The front cover of a floor-cleaning robot is a 3 mm ABS skin, too thin to take a screw. Four equal parts on its flat underside are to hold and locate it, with nothing showing on top.

Datum is the point where the fastener's axis meets the part's front face. The axis is horizontal and lies 10 mm below the cover's underside. Two parts receive a threaded M5 insert, 6 mm in outside diameter and 10 mm long. The other two slide over a 5 mm pin that stands out by 10.5 mm. One design should serve both uses.

Allow for 50 N in any direction when the cover is knocked or lifted. It works indoors, in dust. Annual need: 1,600.

A bonded block leaves nothing showing on top. Making it of ABS, like the cover, lets one adhesive suit both faces. It is sawn from bar 30 mm wide and 20 mm high into 24 mm lengths, then drilled once, so it needs no mould.

The 20 mm height puts the hole on the bar's centre line, 10 mm below the cover. The bonded face is 30 × 24 = 720 mm², so 50 N gives 0.07 MPa in shear. A pull down at the hole's mouth is worse, as it acts 12 mm off the middle of that face: 50 / 720 + 50 × 12 / (30 × 24² / 6) = 0.28 MPa at the front edge. A slanting pull reaches 0.36 MPa at most, which is little for a structural adhesive on ABS.

A single blind hole, 6 mm in diameter and 12 mm deep, serves both uses. It takes the 10 mm insert with 2 mm to spare in depth, but it is no narrower than the insert, so pressing alone would give no grip against 50 N along the screw. A narrower hole would take from the play round the pin, so the insert is a knurled one, bonded in with two-part epoxy: over π × 6 × 10 = 188 mm², 50 N gives 0.27 MPa. The epoxy is spread on the knurl, not in the hole, so that the surplus is wiped off at the mouth and the thread stays clean. Over the 5 mm pin it leaves 0.5 mm all round, which takes up the tolerance of a formed cover. Material is left 7 mm thick above and below the hole.

CAD program (build123d, mm):

```python
"""Cover block."""

import functools
import math
from build123d import *

HIGH = (Align.CENTER, Align.CENTER, Align.MAX)


def corner_edges(corners):
    """The lines and arcs round corners (u, v, radius); the radius may be left off."""
    points, marks = [Vector(*corner[:2]) for corner in corners], []
    for k, (corner, p) in enumerate(zip(corners, points)):
        a, b, radius = (points[k - 1] - p).normalized(), (points[(k + 1) % len(points)] - p).normalized(), sum(corner[2:])
        half = math.radians(a.get_angle(b)) / 2
        marks.append((p + a * (radius / math.tan(half)), p + (a + b).normalized() * (radius / math.sin(half) - radius), p + b * (radius / math.tan(half))))
    edges = []
    for mark, after in zip(marks, marks[1:] + marks[:1]):
        if (mark[0] - mark[2]).length > 1e-6:
            edges.append(Edge.make_three_point_arc(*mark))
        if (mark[2] - after[0]).length > 1e-6:
            edges.append(Edge.make_line(mark[2], after[0]))
    return edges


def rounded(corners):
    """A flat outline with rounded corners."""
    face = Face(Wire(corner_edges(corners)))
    return face if face.normal_at().Z > 0 else Face(Wire(corner_edges(corners[::-1])))


BLOCK_W, BLOCK_L, BLOCK_H, SOCKET_D, SOCKET_DEEP = 30, 24, 20, 6, 12


def blind_hole(place, d, depth):
    """A drilled hole that ends in the drill's point."""
    revolve(place * half_section((0, 0), (d / 2, 0), (d / 2, -depth), (0, -depth - 0.3 * d)), Axis(place), mode=Mode.SUBTRACT)


def half_section(*corners):
    return Plane.XZ * rounded(list(corners))


@functools.cache
def make_cover_block():
    """Bonded under the front cover: takes an insert, which is bonded in, or a locating pin. Drawn with its front face up, at z = 0, and the cover on its -y side"""
    with BuildPart() as block:
        Box(BLOCK_W, BLOCK_H, BLOCK_L, align=HIGH)
        blind_hole(Location(), SOCKET_D, SOCKET_DEEP)
    return block.part


result = make_cover_block()
```
